- Small bracket with two uses on one vehicle.
- Use 1, two places: hangs a 0.7 kg work lamp under a 25 mm round tube. The lamp is 120 wide and 90 high and is held by one M10 bolt at its centre, 72.5 below the tube's underside.
- Use 2, one place: target for an inductive safety switch. It is welded by its end to the edge of a flange and stands out over the switch, which is 50 wide and reaches 78 from that edge, 10 mm away. The switch's range is 15 mm.
- Shaking on rough roads, water jets.
- 120 a year in all.

Neither use loads the tab: even at five times its weight the lamp pulls with only 35 N. What counts is that one shape serves both places.

It is a strip of S355, 40 wide, 8 thick and 92.5 long. The M10 clearance hole is 72.5 from the end that is welded to the tube, which puts the lamp's top 27.5 mm under the tube, enough for fingers and a cloth. The 8 mm thickness gives a fillet weld on each side under the tube and does not ring with the lamp's vibration as thin sheet would.

As a target, the 92.5 mm length covers the switch's 78 mm reach. Here the other end is welded, so that the hole lies 20 mm from the flange and not over the switch's outer end. The strip is 10 mm narrower than the switch, which costs a little range, but the gap leaves 5 of the 15 mm in hand. It has to be plain carbon steel, which an inductive switch sees at its full range.

The corners are rounded to 4 mm for paint and knuckles. Laser-cut, welded, then painted.

The part in FreeCAD (millimetres):

```python
"""Lamp tab. Also the target of the safety switch.

The origin is the hole's centre on the face that carries the lamp; -y points up to the tube, whose underside is at y = -72.5.
At the switch, the end at y = 20 is welded to the flange.
"""

import FreeCAD as App
import Part
from FreeCAD import Vector

CLEARANCE = {3: 3.4, 6: 6.6, 8: 9, 10: 11, 12: 13.5, 16: 17.5, 20: 22}  # ISO 273, medium
LAMP_BOLT = 10  # thread

part = Part.makeBox(40, 92.5, 8, Vector(-20, -72.5, -8))
part = part.makeFillet(4, [e for e in part.Edges if e.BoundBox.ZLength > 7])
part = part.cut(Part.makeCylinder(CLEARANCE[LAMP_BOLT] / 2, 8, Vector(0, 0, -8)))

result = part
Part.show(result)
```
